- At the tail of a driverless carrier, one support holds the rear laser scanner and the charging contacts.
- Datum: top of the chassis floor, and the body's end face; depths run inward from that face.
- Scanner: 0.13 kg, base 50 mm square, underside 91 above the floor, middle 37 deep. Two M3 threads from below, 48 deep and 15 to each side.
- Charging block: 90 × 30 mm, its back 29 deep, with two M4 threads at 46 above the floor, 22.5 to each side. The charger presses on it at docking.
- Floor: two M5 threads, 48 deep and 44 to each side.
- A cover plate stands behind the scanner, its near face 63.5 deep. Its foot, 1.5 thick, reaches out to 40 deep under the support and hangs on the scanner's two screws. The battery lies beyond and slides out this way, so the support must come off from above.
- 200 a year.

The scanner wants a level shelf, the charging block an upright face and the floor a foot. A sheet bent to a C gives all three with two bends. It is 91 mm high and 31 deep, so it ends 3.5 mm short of the cover plate. Laser-cut 3 mm S235 is stiff enough for such light units and bends easily.

The foot is 100 mm wide, which puts its two M5 screws outside the rest, where a driver reaches them straight from above. From 20 mm up the mast narrows to 72 mm and leaves that path open. With those two screws out, mast, scanner, cover plate and contacts leave together and the battery can follow.

The scanner's M3 screws go in from under the shelf, through the cover plate's foot. Two 8 mm holes in the mast's own foot pass the driver, so this is done on the bench before the mast is fitted.

The model, in build123d:

```python
"""Tail mast, drawn with the tail toward -x. The origin lies on the ground under the vehicle's middle: the floor's top is at z = 50, the body's end face at x = -440."""

from build123d import *

X = Vector(1, 0, 0)
Z = Vector(0, 0, 1)
SIDES = (-1, 1)  # left, right
UP = (Align.CENTER, Align.CENTER, Align.MIN)
CLEAR = {3: 3.4, 4: 4.5, 5: 5.5, 6: 6.6, 8: 9}
FLOOR_TOP = 50
NOSE_WINDOW_Z = 96
BAY_Z = 168
SCANNER_SUNK = 27
TAIL_SCANNER_Z = BAY_Z - SCANNER_SUNK
MAST_T, MAST_W, MAST_FOOT_W, MAST_FOOT_H, MAST_FACE, MAST_DEPTH = 3, 72, 100, 20, 411, 31
MAST_HOLE_X, MAST_SCREW_Y, SCANNER_SCREW_Y, FRONT_SCREW_Y, ACCESS_D = 392, 44, 15, 22.5, 8


def at(point, axis=Z, across=None):
    """The place whose z runs along axis."""
    return Plane(tuple(point), x_dir=across, z_dir=axis).location


def rounded(corners):
    """A face through corners (x, y) or (x, y, radius)."""
    with BuildSketch() as face:
        Polygon(*[corner[:2] for corner in corners], align=None)
        for x, y, *radius in corners:
            if any(radius):
                fillet(face.vertices().sort_by_distance((x, y, 0))[0], radius[0])
    return face.sketch


def strip(line, thickness):
    """The edge-on face of a bent strip that lies to the left of a line of (x, y, bend radius)."""
    ways = [(Vector(*b[:2]) - Vector(*a[:2])).normalized() for a, b in zip(line, line[1:])]
    back = []
    for (x, y, radius), a, b in zip(line, [ways[0], *ways], [*ways, ways[-1]]):
        spot = Vector(x, y) + Z.cross(a + b) * (thickness / (1 + a.dot(b)))
        back.append((spot.X, spot.Y, radius and radius + (-thickness if a.cross(b).Z > 0 else thickness)))
    return rounded([*line, *back[::-1]])


MAST_SCREWS = [(-MAST_HOLE_X, side * MAST_SCREW_Y) for side in SIDES]
SCANNER_SCREWS = [(-MAST_HOLE_X, side * SCANNER_SCREW_Y) for side in SIDES]


def mast_line(top):
    return [(MAST_DEPTH - MAST_FACE, top, 0), (-MAST_FACE, top, 2 * MAST_T), (-MAST_FACE, FLOOR_TOP, 2 * MAST_T), (MAST_DEPTH - MAST_FACE, FLOOR_TOP, 0)]


top = TAIL_SCANNER_Z

with BuildPart() as mast:
    extrude(Plane.XZ * strip(mast_line(top), MAST_T), MAST_FOOT_W / 2, both=True)
    with Locations(*[(-MAST_FACE, side * (MAST_W + MAST_FOOT_W) / 4, FLOOR_TOP + MAST_FOOT_H) for side in SIDES]):
        Box(2 * MAST_DEPTH, (MAST_FOOT_W - MAST_W) / 2, top, align=UP, mode=Mode.SUBTRACT)
    for d, spots, z in ((CLEAR[5], MAST_SCREWS, FLOOR_TOP), (ACCESS_D, SCANNER_SCREWS, FLOOR_TOP), (CLEAR[3], SCANNER_SCREWS, top)):
        with Locations(*[(x, y, z) for x, y in spots]):
            Hole(d / 2, MAST_T)
    with Locations(*[at((-MAST_FACE, side * FRONT_SCREW_Y, NOSE_WINDOW_Z), X) for side in SIDES]):
        Hole(CLEAR[4] / 2, MAST_T)

result = mast.part
```
